The lower shell of a window cleaning robot carries everything else; z counts from the glass, x and y from the middle. Disc shafts stand at (0, ±77.5) in 8x16x5 mm bearings from z 19; each worm lies at z 34, 31.4 mm beside its shaft and 18 degrees off y, with a 9x4 mm bearing taking 71 N both ways and a 27.7x47 mm motor with a 1.2 mm steel plate on its face; foam seals of 84.6x91 mm stick on at z 17; a lid, flat at z 26 but domed over the drives, closes them and, with a 3 mm foam gasket, the air duct, whose pressure is tapped at (-52, 38); a 142x288 mm oval cover meets the shell at z 38, its screw posts ending at z 68 at (0, ±131) and (±50, ±98); a 29x29x52 mm battery lies at (51.5, -59.5), and a nozzle at (31, -126, 34) sprays through the wall. A fall pulls the safety rope outward at (-60, 8) with 600 N, water gets in, and 50,000 are made yearly.

So many seats at fixed places, 50,000 times a year, call for one ABS moulding. The floor is 1.8 mm thick and the outer wall 2.1 mm, with 2 degrees of draft. Bearing seats of 16.04 mm let the outer rings slide in.

The worm's 71 N acts 15 mm above the floor, so its bearing stands between 1.8 mm shoulders, and the gear pocket's wall and a rib rise beside it as gussets. Cradles and a slotted wall hold each motor.

Duct walls join two curved ports, 6 mm wide, which let the air up from the discs. Pointed pegs reach 8 mm above the lid's face and guide it down.

The rope passes a 7 mm hole that leaves a bar about 10 x 4 mm; 600 N bends it with about 10 MPa. A slide forms the niche behind it, which is shut toward the inside. Hollow posts take the screwdriver up to the cover's screws, and three 3 mm holes drain the floor.

The part in CadQuery (millimetres):

```python
"""Base."""

import math
import cadquery as cq

LENGTH = 295
WIDTH = 142
END_Y, END_R = 73, WIDTH / 2
WALL, THIN_WALL, RIB = 1.8, 1.6, 1.2
DRAFT = 1
RIB_DRAFT = 0.6
SKIRT_DRAFT = 2
PILOT_D, CLEAR_D, BOSS_D = 2.35, 3.2, 5.8  # for ST2.9 screws
BASE_Z, FLOOR_Z, SEAM_Z, LIP_H = 17, 18.8, 38, 2.4
DECK_Z = 26
POST_Z = 56
CASE_POST_Z = 68
PLAY = 0.2
CASE_SCREWS = [(0, 131), (0, -131), (50, 98), (-50, 98), (50, -98), (-50, -98)]
BASE_R, BASE_WALL, BASE_EDGE_R = END_R - 0.3, 2.1, 4
DUCT_X, DUCT_END_R, GASKET_W, GASKET_T, GASKET_Z = 21, 32.4, 3.4, 3, DECK_Z - 2
PORT_R, PORT_W, PORT_ANGLE = 37.5, 6, 50
TAPPING_AT = (-52, 38)
ROPE_AT, ROPE_HOLE_D, ROPE_EYE_T, NICHE_W, NICHE_H = (-56.5, 8), 7, 4, 13, 13
NICHE_END = ROPE_AT[0] + ROPE_HOLE_D / 2 + 1
DRAINS, DRAIN_D = [(-10, -136), (10, -136), (63, -24)], 3
FORKS = [(-62.5, 13, 3.8, 41.4, 46), (56, 4, 7.6, 51, 54.5)]  # for the leads: x, y, and the slot's width, floor and top
PEGS = [(k * x, k * y) for k in (1, -1) for x, y in ((-10, 113), (44.5, -10.5))]
PEG_D = 3
PEG_TOP = DECK_Z + 8
CASE_POST_BORE = 6.2
HOUSING_SCREWS = [(k * x, k * y) for k in (1, -1) for x, y in ((0, 114.5), (-30, 100), (46, 82), (-28, 50), (44.5, -3))]
CLOTH_D = 140
DISC_Y = (LENGTH - CLOTH_D) / 2
DISC_TOP = 14.4
SEAL_ID = 84.6
DRIVE_ANGLE, WORM_Z = 18, 34
MODULE = 0.8
TEETH = 70
WORM_PITCH_D = 6.4
LEAD_ANGLE = math.degrees(math.asin(MODULE / WORM_PITCH_D))
WORM_LEAD = math.pi * MODULE / math.cos(math.radians(LEAD_ANGLE))
WHEEL_PITCH_R = TEETH * WORM_LEAD / (2 * math.pi)
WORM_X = WHEEL_PITCH_R + WORM_PITCH_D / 2
WORM_SHOULDER = 16.5
WORM_END = 22.3
WORM_BEARING_D = 9
WORM_BEARING_W = 4
POCKET_WALL, BACK_RIB_X, WALL_GUSSET_Z, RIB_GUSSET_Z = 1.4, 4.6, 29.6, 33  # the wheel pocket's wall and a rib beside the worm brace that bearing's seat
MOTOR_D = 27.7
MOTOR_Y = -26
PLATE_T = 1.21
PLATE_FLOAT = 0.4
HUMP_R = 15
HUMP_END = -58
BEARING_D = 16
BEARING_W = 5
BEARING_Z = (19, 39.5)
BEARING_SEAT_D = 16.04
NOZZLE_ANGLE, NOZZLE_TILT, NOZZLE_Z, NOZZLE_R = -60, 30, 34, 61.5  # it leans toward the glass
SNOUT_W = 14
WING_L = 25
WING_W = 12
BATTERY_AT = (51.5, -59.5)
BATTERY_L = 52
DISCS = [cq.Location((0, -DISC_Y, 0)), cq.Location((0, DISC_Y, 0))]
DRIVES = [
    cq.Location((0, -DISC_Y, 0), (0, 0, 1), DRIVE_ANGLE + 180),
    cq.Location((0, DISC_Y, 0), (0, 0, 1), DRIVE_ANGLE),
]
NOZZLE = cq.Location((0, -END_Y, 0), (0, 0, 1), NOZZLE_ANGLE)  # x out through the wall
AIM = cq.Location((NOZZLE_R, 0, NOZZLE_Z), (0, 1, 0), NOZZLE_TILT) * cq.Plane.named("YZ").location  # in the nozzle's frame: z along the spray, x along the wall
ON_NOZZLE = NOZZLE * AIM


def lean(height, angle=RIB_DRAFT):
    """How far a drafted face moves over a height."""
    return abs(height) * math.tan(math.radians(angle))


def placed(shape, places):
    """Copies of the shape at these points or locations."""
    return cq.Workplane("XY").pushPoints(places).eachpoint(lambda loc: shape.val().moved(loc))


def rod(d, z0, z1):
    return cq.Workplane("XY", origin=(0, 0, z0)).circle(d / 2).extrude(z1 - z0)


def turned(*points):
    """The (radius, z) outline revolved about z."""
    return cq.Workplane("XZ").polyline(points).close().revolve(360, (0, 0, 0), (0, 1, 0))


def post(d, root, tip, angle=RIB_DRAFT):
    """A boss or core pin: d across at its tip, wider at its root."""
    return turned((0, root), (d / 2 + lean(tip - root, angle), root), (d / 2, tip), (0, tip))


def rib(x0, x1, y0, y1, root, tip, angle=RIB_DRAFT):
    """A rib or a blade of steel, with these sizes at its tip."""
    more = 2 * lean(tip - root, angle)
    return (
        cq.Workplane("XY", origin=((x0 + x1) / 2, (y0 + y1) / 2, root))
        .rect(x1 - x0 + more, y1 - y0 + more)
        .workplane(offset=tip - root)
        .rect(x1 - x0, y1 - y0)
        .loft(ruled=True)
    )


def lead_in(x0, x1, y0, y1, top, depth):
    """The flared mouth of a slot with these sizes."""
    return rib(x0, x1, y0, y1, top, top - depth, 28)


def hoop(inner, outer, root, tip, angle=RIB_DRAFT):
    """A round wall with these radii at its tip, thicker at its root."""
    more = lean(tip - root, angle)
    return turned((inner - more, root), (outer + more, root), (outer, tip), (inner, tip))


def duct_plan(grow, z):
    """The duct between the two gear pockets, with its branch to the pressure tapping; 0 is the middle of its wall."""
    x, r, half = DUCT_X + grow, DUCT_END_R - grow, 5 + grow
    # The corners' fillets touch the duct's side and the pocket's circle
    corner_x, reach = DUCT_X - 2.5, DUCT_END_R + 2.5
    drop = math.sqrt(reach**2 - corner_x**2)
    side_y = DISC_Y - drop
    end_x, end_y = corner_x * r / reach, DISC_Y - drop * r / reach
    tap_x, tap_y = TAPPING_AT
    return (
        cq.Workplane("XY", origin=(0, 0, z))
        .moveTo(x, -side_y)
        .lineTo(x, side_y)
        .tangentArcPoint((end_x, end_y), relative=False)
        .tangentArcPoint((-end_x, end_y), relative=False)
        .tangentArcPoint((-x, side_y), relative=False)
        .lineTo(-x, tap_y + half)
        .lineTo(tap_x, tap_y + half)
        .tangentArcPoint((tap_x, tap_y - half), relative=False)
        .lineTo(-x, tap_y - half)
        .lineTo(-x, -side_y)
        .tangentArcPoint((-end_x, -end_y), relative=False)
        .tangentArcPoint((end_x, -end_y), relative=False)
        .tangentArcPoint((x, -side_y), relative=False)
        .close()
    )


def gasket(width=GASKET_W):
    return duct_plan(width / 2, GASKET_Z).extrude(GASKET_T).cut(duct_plan(-width / 2, GASKET_Z).extrude(GASKET_T))


def along_worm(d, y0, y1):
    return cq.Workplane("XZ", origin=(WORM_X, y0, WORM_Z)).circle(d / 2).extrude(y0 - y1)


def tray(inset, top):
    """Half a cross-section, carried round the body's oval."""
    r, low = BASE_R - inset, BASE_Z + min(inset, FLOOR_Z - BASE_Z)
    foot = r - lean(SEAM_Z - low, SKIRT_DRAFT)
    edge = (BASE_EDGE_R - inset) * math.tan(math.radians(45 - SKIRT_DRAFT / 2))
    tilt = math.radians(SKIRT_DRAFT)
    section = (
        cq.Workplane("XZ", origin=(0, END_Y, 0))
        .moveTo(0, low)
        .lineTo(foot - edge, low)
        .tangentArcPoint((foot + edge * math.sin(tilt), low + edge * math.cos(tilt)), relative=False)
        .lineTo(r + lean(top - SEAM_Z, SKIRT_DRAFT), top)
        .lineTo(0, top)
        .close()
    )
    side = section.extrude(2 * END_Y)
    end = section.toPending().revolve(180, (0, 0, 0), (0, 1, 0))
    half = side.union(end)
    return half.union(half.rotate((0, 0, 0), (0, 0, 1), 180))


def rope_niche():
    """The hollow behind the rope's eye. It opens only to the outside, at the left wall."""
    section = cq.Sketch().rect(NICHE_W, NICHE_H).vertices().fillet(1.5)
    hollow = cq.Workplane("XY").placeSketch(section).extrude(NICHE_END + END_R, taper=-RIB_DRAFT)
    end = cq.Plane(origin=(NICHE_END, ROPE_AT[1], BASE_Z + ROPE_EYE_T + NICHE_H / 2), xDir=(0, 1, 0), normal=(-1, 0, 0))
    return placed(hollow, [end.location])


def wing_seat():
    """A vee for the nozzle's wings, open away from the glass, in the nozzle's frame."""
    heel, toe, tip = (
        cq.Vector(*(AIM * cq.Location((0, y, z))).toTuple()[0])
        for y, z in ((-WING_W / 2 - 0.1, -0.1), (-WING_W / 2 - 0.1, THIN_WALL + 0.1), (WING_W / 2 + 0.0, THIN_WALL + 0.1))
    )
    return (
        cq.Workplane("XZ")
        .polyline([(heel.x, heel.z), (toe.x, toe.z), (tip.x, tip.z), (heel.x - lean(tip.z - heel.z, 3), tip.z)])
        .close()
        .extrude(WING_L, both=True)
        .intersect(rib(0, END_R, -WING_L / 2 - 0.1, WING_L / 2 + 0.1, POST_Z, toe.z - 1))
    )


def case_post_bores():
    """The screwdriver's way up each case post."""
    return placed(post(CASE_POST_BORE, BASE_Z, CASE_POST_Z - WALL), CASE_SCREWS)


def worm_seat(root):
    """A slot for the worm's bearing, with a lead-in, and a shoulder for each direction of thrust."""
    r, near, far, top = WORM_BEARING_D / 2 + 0.02, WORM_SHOULDER - 0.05, WORM_SHOULDER + WORM_BEARING_W + 0.05, WORM_Z + 2.5
    seat = rib(WORM_X - r - 1.3, WORM_X + r + 1.3, near - WALL, far + WALL, root, top)
    for radius, y0, y1 in ((r, near, far), (r - 0.6, near - 2 * WALL, far + 2 * WALL)):
        seat = seat.cut(along_worm(2 * radius, y0, y1))
        seat = seat.cut(rib(WORM_X - radius, WORM_X + radius, y0, y1, top, WORM_Z))
    seat = seat.cut(lead_in(WORM_X - r, WORM_X + r, near, far, top, 1))
    for x in (WORM_X - (r + 0.6) / 2, WORM_X + (r + 0.6) / 2):
        seat = seat.cut(rib(x - 1.7, x + 1.7, near + PLAY, far - PLAY, WORM_Z, FLOOR_Z))
    return seat


def seat_gusset(wall, toe, top):
    """A wall cut to a slope, which rises from the mesh to the worm bearing's seat and braces it against the thrust."""
    end = WORM_SHOULDER - WALL / 2
    return (
        cq.Workplane("YZ")
        .polyline([(0, BASE_Z), (end, BASE_Z), (end, top), (0, toe)])
        .close()
        .extrude(END_R)
        .intersect(wall)
    )


def snout(grow, high, length):
    """The tongue that fills the notch in the base's wall."""
    r = SNOUT_W / 2 + grow
    return (
        cq.Workplane(cq.Plane(ON_NOZZLE))
        .moveTo(-r, 0)
        .threePointArc((0, -r), (r, 0))
        .lineTo(r + lean(high, 2), high)
        .lineTo(-r - lean(high, 2), high)
        .close()
        .extrude(length)
    )


def port():
    """A curved slot through the floor, beside one disc's middle."""
    a = math.radians(PORT_ANGLE / 2)
    inner, outer = PORT_R - PORT_W / 2, PORT_R + PORT_W / 2
    return (
        cq.Workplane("XY", origin=(0, DISC_Y, BASE_Z))
        .moveTo(-inner * math.sin(a), -inner * math.cos(a))
        .threePointArc((0, -inner), (inner * math.sin(a), -inner * math.cos(a)))
        .tangentArcPoint((outer * math.sin(a), -outer * math.cos(a)), relative=False)
        .tangentArcPoint((-outer * math.sin(a), -outer * math.cos(a)), relative=False)
        .tangentArcPoint((-inner * math.sin(a), -inner * math.cos(a)), relative=False)
        .close()
        .extrude(FLOOR_Z - BASE_Z)
    )


root, low_z, cradle_z = FLOOR_Z - 0.5, FLOOR_Z + 2.5, DECK_Z - PLAY

pocket = hoop(DUCT_END_R - POCKET_WALL / 2, DUCT_END_R + POCKET_WALL / 2, root, DECK_Z)
pocket = pocket.union(post(BEARING_D + 4.4, root, BEARING_Z[0] + BEARING_W + 0.5))
for i in range(6):
    pocket = pocket.union(rib(BEARING_D / 2 + 1, DUCT_END_R, -RIB / 2, RIB / 2, root, low_z).rotate((0, 0, 0), (0, 0, 1), 60 * i))
pocket = pocket.union(worm_seat(root))
# The rib that backs that seat, the slot for the motor plate, and two cradles
pocket = pocket.union(rib(WORM_X + BACK_RIB_X, WORM_X + BACK_RIB_X + RIB, MOTOR_Y + PLATE_T + 1, WORM_END + 8, root, cradle_z))
pocket = pocket.union(rib(WORM_X - 12.5, WORM_X + 12.5, MOTOR_Y - 2, MOTOR_Y + PLATE_T + 2, root, cradle_z))
pocket = pocket.union(rib(WORM_X - 12.5, WORM_X + 12.5, HUMP_END, HUMP_END + THIN_WALL, root, cradle_z))
plate_slot = (WORM_X - HUMP_R, WORM_X + HUMP_R, MOTOR_Y - PLATE_FLOAT, MOTOR_Y + PLATE_T + PLATE_FLOAT)
pocket = pocket.cut(rib(*plate_slot, WORM_Z, FLOOR_Z)).cut(lead_in(*plate_slot, DECK_Z, 1.4))
pocket = pocket.cut(along_worm(MOTOR_D, HUMP_END - 5, MOTOR_Y))
# The pocket's wall and the backing rib run up the seat as gussets
half, less = POCKET_WALL / 2 - lean(WALL_GUSSET_Z - DECK_Z), lean(RIB_GUSSET_Z - cradle_z)
pocket = pocket.union(seat_gusset(hoop(DUCT_END_R - half, DUCT_END_R + half, root, WALL_GUSSET_Z), DECK_Z, WALL_GUSSET_Z))
pocket = pocket.union(
    seat_gusset(
        rib(WORM_X + BACK_RIB_X + less, WORM_X + BACK_RIB_X + RIB - less, 0, WORM_SHOULDER, root, RIB_GUSSET_Z),
        cradle_z,
        RIB_GUSSET_Z,
    )
)

duct_floor = duct_plan(-0.7 - lean(DECK_Z - root), root).val()
duct_top = duct_plan(-0.7, DECK_Z).val()
inside = duct_plan(0.8, root).extrude(DECK_Z - root, taper=RIB_DRAFT)
inside = inside.cut(cq.Workplane(obj=cq.Solid.makeLoft([duct_floor, duct_top], True)))
inside = inside.union(placed(pocket, DRIVES))
inside = inside.cut(gasket(GASKET_W + 0.6))
inside = inside.union(placed(post(BOSS_D, root, DECK_Z), HOUSING_SCREWS))
# Pegs, pointed, and long enough to guide the housing before it meets the bearings
inside = inside.union(placed(post(PEG_D + 0.6, root, DECK_Z), PEGS))
peg = turned(
    (0, DECK_Z),
    (PEG_D / 2, DECK_Z),
    (PEG_D / 2 - lean(PEG_TOP - 1.5 - DECK_Z), PEG_TOP - 1.5),
    (PEG_D / 4, PEG_TOP),
    (0, PEG_TOP),
)
inside = inside.union(placed(peg, PEGS))
inside = inside.union(placed(post(CASE_POST_BORE + 2 * RIB, root, CASE_POST_Z), CASE_SCREWS))
battery_ends = [(BATTERY_AT[0], BATTERY_AT[1] + k * (BATTERY_L + 2.2) / 2) for k in (1, -1)]
inside = inside.union(placed(rib(-9, 9, -RIB / 2, RIB / 2, root, WORM_Z - 2), battery_ends))
for x, y, width, floor, top in FORKS:
    inside = inside.union(rib(x - width / 2 - 2, x + width / 2 + 2, y - RIB / 2, y + RIB / 2, root, top))
    inside = inside.cut(rib(x - width / 2, x + width / 2, y - 2, y + 2, top, floor, DRAFT))

on_wall = rib(
    -WIDTH,
    NICHE_END + WALL,
    ROPE_AT[1] - NICHE_W / 2 - WALL,
    ROPE_AT[1] + NICHE_W / 2 + WALL,
    root,
    BASE_Z + ROPE_EYE_T + NICHE_H + WALL,
)
for x, y, width, _, _ in FORKS:  # each fork is braced to the wall
    brace = rib(width / 2 + 1, END_R, -0.5, 0.5, root, SEAM_Z - 2)
    on_wall = on_wall.union(placed(brace, [cq.Location((x, y, 0), (0, 0, 1), 0 if x > 0 else 180)]))
for y in (-WING_L / 2, WING_L / 2):
    wing_rib = rib(NOZZLE_R - WING_W / 2 + 1, END_R, y - 1.4, y + 1.4, root, NOZZLE_Z + 2)
    on_wall = on_wall.union(placed(wing_rib, [NOZZLE]))
on_wall = on_wall.intersect(tray(1, SEAM_Z))

base = tray(0, SEAM_Z)
base = base.union(
    cq.Workplane("XY", origin=(0, 0, SEAM_Z))
    .slot2D(2 * (END_Y + BASE_R - 1.15), 2 * (BASE_R - 1.15), 90)
    .extrude(LIP_H)
)
base = base.cut(tray(BASE_WALL, SEAM_Z + 5))
base = base.union(inside).union(on_wall)
base = base.union(placed(hoop(SEAL_ID / 2 - 1.4, SEAL_ID / 2 - PLAY, BASE_Z + 0.5, DISC_TOP + 1), DISCS))
seat, mouth = BEARING_Z[0], BEARING_Z[0] + BEARING_W + 0.5  # for a 688 bearing
bearing_seat = turned(
    (0, BASE_Z),
    (6.6, BASE_Z),
    (6.6, seat),
    (BEARING_SEAT_D / 2, seat),
    (BEARING_SEAT_D / 2, mouth - 0.5),
    (BEARING_D / 2 + 0.5, mouth),
    (0, mouth),
)
base = base.cut(placed(bearing_seat, DISCS))
base = base.cut(port()).cut(port().rotate((0, 0, 0), (0, 0, 1), 180))
base = base.cut(rope_niche())
base = base.cut(placed(post(ROPE_HOLE_D, BASE_Z, BASE_Z + ROPE_EYE_T, 2), [ROPE_AT]))
base = base.cut(placed(post(ROPE_HOLE_D, BASE_Z, BASE_Z + 0.9, 45), [ROPE_AT]))
base = base.cut(placed(rod(DRAIN_D, BASE_Z, FLOOR_Z), DRAINS))
# Notch for the nozzle's snout, and seats for its wings
base = base.cut(placed(wing_seat(), [NOZZLE]))
base = base.cut(snout(0.15, SNOUT_W, 2 * (END_R - NOZZLE_R)))
base = base.cut(case_post_bores())
base = base.cut(placed(rod(CLEAR_D, CASE_POST_Z - WALL, CASE_POST_Z), CASE_SCREWS))
base = base.cut(placed(post(PILOT_D - 0.1, DECK_Z, FLOOR_Z - 0.3), HOUSING_SCREWS))

result = base
```
